The front of a breaker's foot drags through broken rock. This plate protects the wall behind it.
- Datum: tool axis, y sideways; z up from the underside of the foot.
- It is welded on the front wall, which is 420 mm wide up to z 192 and 456 mm above. Wear bars along both sides end level with this wall; they reach y ±241.75 and z 190.5, and their ends need cover.
- Two claws, 60 mm wide and up to 263 mm high, are welded on its face at y ±175.
- A removable cover of the same thickness, 328 mm wide with 29 mm lower corners, lies flush with it from z 385 to 592. It gives access to the tool's locks.
- Protection is needed up to about z 600.
- The driver rakes boulders with the claws.
- 150 a year.

Sliding rock calls for hardness, and the claws call for a plate that can be welded. I use 450 HB wear steel, 31.75 mm thick, preheated before welding so that it doesn't crack beside the seams.

Up to z 190.5 the plate is 483.5 mm wide and covers the ends of the side bars. Above that it narrows to 456 mm, the width of the wall. A notch 330 mm wide, open at the top, takes the removable cover with 1 mm of gap at its sides and below. Its lower corners have a 30 mm radius, which avoids a sharp notch in hard steel. The two arms beside it are 63 mm wide and shield the cover's edges.

The top front edge is bevelled by 20 mm, so that rock slides over it when the breaker is pulled up and doesn't catch. The outline is plasma cut in one piece and painted with the box.

The claws pull on this plate, so it needs long welds. Its sides and underside end flush with the wall and the side bars, which leaves no ledge for a fillet weld, and a bead in the notch would foul the cover. With square edges only the tops of the arms could be welded, 126 mm in all. So the back edges of both sides and of the underside have a 12 mm bevel at 45°, which is welded full and flush. That adds about 1670 mm of weld (2 x 592 + 483.5). Up to z 190.5 the side welds run on the ends of the side bars, which are preheated too.

The model, in CadQuery:

```python
"""Wear plate, drawn lying on its back: x is the brief's y, y is the brief's z, and z points forward from the wall."""

import cadquery as cq

WALL_Y = 228
SIDE_Y = 210
FOOT_H = 190.5
WEAR_T = 31.75
WEAR_H = 592
WEAR_BEVEL = 20
WELD_BEVEL = 12  # at 45 degrees, on the back edges
FOOT_Y = SIDE_Y + WEAR_T
SERVICE_W = 330
SERVICE_Z = 384
SERVICE_R = 30


def mirrored(half):
    return [*half, *[(-a, b) for a, b in reversed(half)]]


def side_bevels(y, bottom, top):
    """What the weld bevels take off the back edges of both sides, between two heights."""
    return (
        cq.Workplane("XZ", origin=(0, top, 0))
        .polyline([(y, 0), (y, WELD_BEVEL), (y - WELD_BEVEL, 0)])
        .close()
        .extrude(top - bottom)
        .mirror("YZ", union=True)
    )


underside_bevel = (
    cq.Workplane("YZ", origin=(-FOOT_Y, 0, 0))
    .polyline([(0, 0), (WELD_BEVEL, 0), (0, WELD_BEVEL)])
    .close()
    .extrude(2 * FOOT_Y)
)


service = (
    cq.Workplane("XY")
    .moveTo(0, (SERVICE_Z + WEAR_H) / 2)
    .rect(SERVICE_W, WEAR_H - SERVICE_Z)
    .extrude(WEAR_T)
    .edges("|Z")
    .edges("<Y")
    .fillet(SERVICE_R)
)

result = (
    cq.Workplane("XY")
    .polyline(mirrored([(FOOT_Y, 0), (FOOT_Y, FOOT_H), (WALL_Y, FOOT_H), (WALL_Y, WEAR_H)]))
    .close()
    .extrude(WEAR_T)
    .cut(service)
    .faces(">Y")
    .edges(">Z")
    .chamfer(WEAR_BEVEL)
    .cut(side_bevels(FOOT_Y, 0, FOOT_H))
    .cut(side_bevels(WALL_Y, FOOT_H, WEAR_H))
    .cut(underside_bevel)
)
```
